We need the rear closure for the torso of a small classroom robot, 300 a year. Datum: the torso's centreline, level with the lower screw holes.

- Frame: opening 62.8 × 56.3 mm inside a wall that is rounded to 1.05 mm at its rear edge, its middle 23.25 mm up. Screw holes of 1.6 mm at ±26.5 mm, at heights 0 and 46.5.
- Rocker switch to carry: rim 15 × 10.5, snaps into a 13.5 × 8.5 cut-out in a 2 mm panel, rocker 3.7 mm proud of that panel.
- Charger board to carry: 21 × 20 mm, with an upright USB-C socket 7.5 mm high, shell 8.94 × 3.16, in the middle of the board's width and 3.5 mm above its lower edge, and a screw hole 7.9 mm to each side of it.
- Cable plugs inside come within 4.9 mm of the frame's rear edge at heights 4.7 to 12.3 and 34.2 to 41.8. The battery's plug, which reaches 5.1 mm to each side of the centreline, comes within 6.7 mm at heights 9.8 to 15.

The robot falls on its back, which must not work the switch. Converters inside give off heat.

The rearmost plugs leave a free band between heights 12.3 and 34.2, so switch and charger sit side by side in it. The charger board spans 13 to 33. One lower corner of it reaches 0.6 mm over the battery's plug, which ends 0.9 mm short of the board.

The switch lies in a well 4.4 mm deep. Its rocker stands 3.7 mm high, so a flat floor stops 0.7 mm short of it. The well's floor is 2 mm thick, as the snaps need.

Two bosses hold the charger board so that the socket's mouth ends 0.2 mm under the outer face. The port has 0.2 mm of play round the shell and a flared inner edge that guides the socket in at assembly.

Lips 1.4 mm thick enter the frame with 0.2 mm of play and locate the cover. Four sunk screws hold it on 1.5 mm pads. Seven slots of 1.6 × 9 mm in the upper half let warm air out.

It is printed in ABS filament, outer face down, in 0.1 mm layers that keep the steps on the rounded rim small. Supports carry the floor of the switch's well and the seats of the four screw heads, which begin in the air, and the rim's first 1.8 mm, which leans out by more than 45°.

The part in CadQuery (millimetres):

```python
"""Back cover. y and z (up) start at the brief's datum; x runs to the rear, with the frame's rear edge at x = 35.5."""

import cadquery as cq

SHORT_SCREW_L = 6
PILOT = 1.6
SCREW_HOLE = 2.4
SCREW_WELL = 5.2
BOSS_D = 5.2
PLAY, LEAD_IN, LEAD_TAPER, EDGE = 0.2, 0.4, -35, 1.5
TORSO_W, TORSO_LOW, TORSO_TOP, TORSO_R = 66, -6.5, 53, 6.5
WALL = 1.6
SEAM_X = -3.5
LID_X = 35.5
BACK_X = 39
BACK_R = 6
LID_PAD = 1.5
LID_STEP = 1
LIP = (1.4, 1.5, 36)
VENTS, VENT_PITCH, VENT, VENT_Z = 7, 4, (1.6, 9), 37
PANEL, SWITCH_AT = 2, (-14, 22)  # the back cover's wall and the switch in it
SWITCH_SUNK, SWITCH_WELL, WELL_WALL = 4.4, (17.4, 13), 1.2  # the rocker lies under the back's face, so that no floor can press it
BOARD_T = 1.6
ROCKER_CUT_L = 13.5
ROCKER_CUT_W = 8.5
CHARGER_AT = (15, 23)
USB_AT = (0, -6.5)
CHARGER_HOLES = [(s * 7.9, USB_AT[1]) for s in (-1, 1)]
USB_MOUTH = (8.34, 2.56)
USB_SHELL = 0.3
USB_H = 7.5
USB_SUNK = 0.2
CHARGER_X = BACK_X - USB_SUNK - USB_H - BOARD_T


def rearward(x, y=0, z=0):
    return cq.Workplane("YZ", origin=(x, y, z))


def rods(places, diameter, x0, x1):
    """Round bosses or holes along x, at places (y, z)."""
    return rearward(x0).pushPoints(places).circle(diameter / 2).extrude(x1 - x0)


LID_SCREWS = [(s * (TORSO_W / 2 - TORSO_R), z) for s in (-1, 1) for z in (TORSO_LOW + TORSO_R, TORSO_TOP - TORSO_R)]
CHARGE_PORT, *CHARGER_SCREWS = [(CHARGER_AT[0] + x, CHARGER_AT[1] + y) for x, y in (USB_AT, *CHARGER_HOLES)]

rim, middle, high = WALL + PLAY, (TORSO_LOW + TORSO_TOP) / 2, TORSO_TOP - TORSO_LOW


def torso(x, length, inset=0):
    return (
        rearward(x, 0, middle)
        .rect(TORSO_W - 2 * inset, high - 2 * inset)
        .extrude(length)
        .edges("|X")
        .fillet(TORSO_R - inset)
    )


def switch_well(depth, more=0):
    return (
        rearward(BACK_X, *SWITCH_AT)
        .rect(SWITCH_WELL[0] + 2 * more, SWITCH_WELL[1] + 2 * more)
        .extrude(-depth)
        .edges("|X")
        .fillet(EDGE + more)
    )


# Frame and back cover as one solid.
trunk = torso(SEAM_X, BACK_X - SEAM_X).faces(">X").edges().fillet(BACK_R)
cover = trunk.intersect(torso(LID_X, BACK_X, LID_STEP))

# hollow between the screws' pads
pads = (
    rearward(BACK_X - PANEL)
    .pushPoints(LID_SCREWS)
    .rect(SCREW_WELL + 3, SCREW_WELL + 3)
    .extrude(-BACK_R)
    .edges("|X")
    .fillet(2)
)
hollow = (
    rearward(BACK_X - PANEL, 0, middle)
    .rect(TORSO_W - 2 * (rim + LIP[0]), high - 2 * (rim + LIP[0]))
    .extrude(-BACK_R)
    .cut(pads)
)
cover = cover.cut(hollow)

# lips that enter the frame
lips = (
    rearward(LID_X, 0, middle)
    .rarray(1, high - 2 * rim - LIP[0], 1, 2)
    .rect(LIP[2], LIP[0])
    .extrude(-LIP[1])
)
side_lips = (
    rearward(LID_X, 0, middle)
    .rarray(TORSO_W - 2 * rim - LIP[0], 1, 2, 1)
    .rect(LIP[0], LIP[2] / 2)
    .extrude(-LIP[1])
)
cover = cover.union(lips).union(side_lips)

cover = cover.cut(rods(LID_SCREWS, SCREW_HOLE, LID_X, BACK_X))
cover = cover.cut(rods(LID_SCREWS, SCREW_WELL, LID_X + LID_PAD, BACK_X))

vents = (
    rearward(BACK_X, 0, VENT_Z)
    .rarray(VENT_PITCH, 1, VENTS, 1)
    .slot2D(VENT[1], VENT[0], 90)
    .extrude(-PANEL)
)
cover = cover.cut(vents)

rocker_cut = (
    rearward(BACK_X - SWITCH_SUNK, *SWITCH_AT)
    .rect(ROCKER_CUT_L + PLAY, ROCKER_CUT_W)
    .extrude(-PANEL)
)
cover = (
    cover.union(switch_well(SWITCH_SUNK + PANEL, WELL_WALL))
    .cut(switch_well(SWITCH_SUNK))
    .cut(rocker_cut)
)

usb_w, usb_h = (size + 2 * (USB_SHELL + PLAY) for size in USB_MOUTH)
port = rearward(BACK_X - PANEL, *CHARGE_PORT).slot2D(usb_w, usb_h).extrude(PANEL)
lead_in = (
    cq.Workplane("ZY", origin=(BACK_X - PANEL + LEAD_IN, *CHARGE_PORT))
    .slot2D(usb_w, usb_h, 90)
    .extrude(2 * LEAD_IN, taper=LEAD_TAPER)
)
cover = cover.cut(port).cut(lead_in)

cover = cover.union(rods(CHARGER_SCREWS, BOSS_D, CHARGER_X + BOARD_T, BACK_X - PANEL))
cover = cover.cut(rods(CHARGER_SCREWS, PILOT, CHARGER_X, CHARGER_X + SHORT_SCREW_L + 1))

result = cover
```
